- Rear cover of a robot arm's shoulder joint. It keeps rain off the drive board and comes off for service.
- Datum: the housing's rear face, on the joint's axis; distances run outward, mm.
- The housing has a 100 bore. Outside it is 109 across at this face and already curving inward on a 50 radius, which the cover should continue.
- Three threaded M3 posts on a 72 circle, at 90°, 210° and 330°, end 5.6 out.
- A 6 mm cable loops behind the board and reaches 9 out at the centre.
- Protection IP54, -10 to 45 °C, sunlight.
- 100 a year, so a mould does not pay.

Printed PA12 needs no tool, and the domed outside, inner bosses and seal groove all come in one piece.

The dome continues the housing's 50 mm radius and ends 14 mm out. With a 3 mm wall the inside reaches 11 mm, which leaves 2 mm over the cable.

A spigot, 99.5 across and 3 high, centres the cover in the bore. Round it runs a groove 1.15 deep for an O-ring of 1.5 mm cord, so the housing's face squeezes the ring by 0.35 mm, nearly a quarter.

Three 12 mm bosses meet the posts at 5.6 mm. The screws pull against solid plastic there and do not bend the dome. Each boss has 3 mm under the screw head and a 7.5 mm recess that sinks head and sealing washer below the surface.

The part in build123d (millimetres):

```python
"""Shoulder cap. The housing's rear face lies at z = -108, and outward is -z."""

import math
from types import SimpleNamespace
from build123d import *

BOARD_T = 1.6
BOARD_POST = 10
CUP_FLANGE = 4
CUP_WALL = 2.5
RING_W = 8
CAP_GROOVE = 1.15
CAP_WALL = 3
CAP_BOSS = 12
POST_ANGLES = (90, 210, 330)
LARGE = SimpleNamespace(name="large", shaft=25, bore=19, bearing=("6805", 37, 7), tube=18, tube_wall=1.5, bush=(20, 20), way=28, brake=62, brake_t=16, brake_pcd=54, brake_nm=2.5,
                        post=30, post_r=36, board=82, ring=42, track=32, core=2.5, core_hole=3, core_pitch=7.2)


def joint_size(**sizes):
    j = SimpleNamespace(**sizes)
    j.mouth = j.flange_t + j.screw + 7
    j.top = j.mouth + RING_W
    j.cup = j.body + 2 * CUP_WALL
    j.seat_low = -CUP_FLANGE - 2 * j.screw - 2
    j.input = -j.depth - 6
    j.stack_top = -j.depth - j.room[0]
    j.stack_low = j.stack_top - j.stack
    j.floor_top = j.stack_low - j.room[1]
    j.back = j.floor_top + 6
    j.floor = j.floor_top - j.tail.bearing[2] - 2
    j.brake_end = j.floor - j.tail.brake_t
    j.board = j.floor - j.tail.post
    j.web = j.face + j.out_screw + 3
    j.lead_r = (j.stator + j.gap_d) / 4
    j.hub, j.dowel, j.dowel_l = j.bore + 12, j.out_screw + 1, 2 * (j.web - j.face)
    j.dowel_angles = (0, 180 - 360 / j.out_screws)
    return j


J32 = joint_size(name="32", tail=LARGE, outer=140, flange=130, flange_t=10, pcd=120, screw=5, screws=12, body=104, depth=30, face=26, out_d=88, out_pcd=68, out_screw=5, out_screws=8,
                 in_d=54, in_pcd=44, in_screw=4, bore=34, stator=100, stack=18, room=(8, 7), winding=6, gap_d=75, rotor_bore=62, poles=28, plug=128, plug_l=18, radial=5, radials=8,
                 rear=122, seam=108, round=50, hatch=100, torque=(216, 333, 137), motor_nm=2.9, grams=(2300, 750, 380, 560, 205))
DOWN = (Align.CENTER, Align.CENTER, Align.MAX)
CLEAR = {3: 3.4, 4: 4.5, 5: 5.5, 6: 6.6, 8: 9, 10: 11, 12: 13.5}


def outline(points, plane=Plane.XY):
    """A face through corners (u, v), or (u, v, radius)."""
    if sum(a[0] * b[1] - a[1] * b[0] for a, b in zip(points, [*points[1:], points[0]])) < 0:
        points = points[::-1]
    face = Face(Wire.make_polygon([(p[0], p[1], 0) for p in points]))
    for radius in sorted({p[2] for p in points if len(p) > 2}):
        corners = [p[:2] for p in points if p[2:] == (radius,)]
        face = face.fillet_2d(radius, [v for v in face.vertices() if any(math.dist((v.X, v.Y), c) < 1e-6 for c in corners)])
    return plane * face


def section(points):
    """The half section (r, z) of a round piece."""
    return outline(points, Plane.XZ)


def ring(inner, outer, low, high):
    return section([(inner / 2, low), (outer / 2, low), (outer / 2, high), (inner / 2, high)])


def circle_of(pcd, angles):
    """Places on a bolt circle: at these angles, or so many evenly, half a step off the x axis."""
    angles = [(k + 0.5) * 360 / angles for k in range(angles)] if isinstance(angles, int) else angles
    return [(pcd / 2 * math.cos(math.radians(a)), pcd / 2 * math.sin(math.radians(a))) for a in angles]


def level(z):
    return Plane.XY.offset(z)


def holes(points, d, depth, plane):
    """Holes that go from the plane into the piece."""
    with Locations(*(Location(plane) * Pos(*p) for p in points)):
        Cylinder(d / 2, depth, align=DOWN, mode=Mode.SUBTRACT)


def barrel(j, inset=0.0):
    """Half section of a joint's barrel, from its rounded back to its mouth."""
    return section([(0, inset - j.rear), (j.outer / 2 - inset, inset - j.rear, j.round - inset), (j.outer / 2 - inset, j.mouth), (0, j.mouth)])


j = J32

post_end, posts = j.board - BOARD_T - BOARD_POST, circle_of(2 * j.tail.post_r, POST_ANGLES)
with BuildPart() as hollow:
    revolve(barrel(j, CAP_WALL), Axis.Z)
    revolve(ring(0, j.hatch - 2 * CAP_WALL, -j.rear, 0), Axis.Z, mode=Mode.INTERSECT)
    holes(posts, CAP_BOSS, 20, level(post_end))
with BuildPart() as cap:
    revolve(barrel(j), Axis.Z)
    split(bisect_by=level(-j.seam), keep=Keep.BOTTOM)
    revolve(ring(0, j.hatch - 0.5, -j.seam, 3 - j.seam), Axis.Z)
    revolve(ring(j.hatch - 0.5, j.hatch + 3.5, -j.seam - CAP_GROOVE, -j.seam), Axis.Z, mode=Mode.SUBTRACT)
    add(hollow.part, mode=Mode.SUBTRACT)
    holes(posts, CLEAR[3], 20, level(post_end))
    holes(posts, 7.5, 20, level(post_end - CAP_WALL))

result = cap.part
```
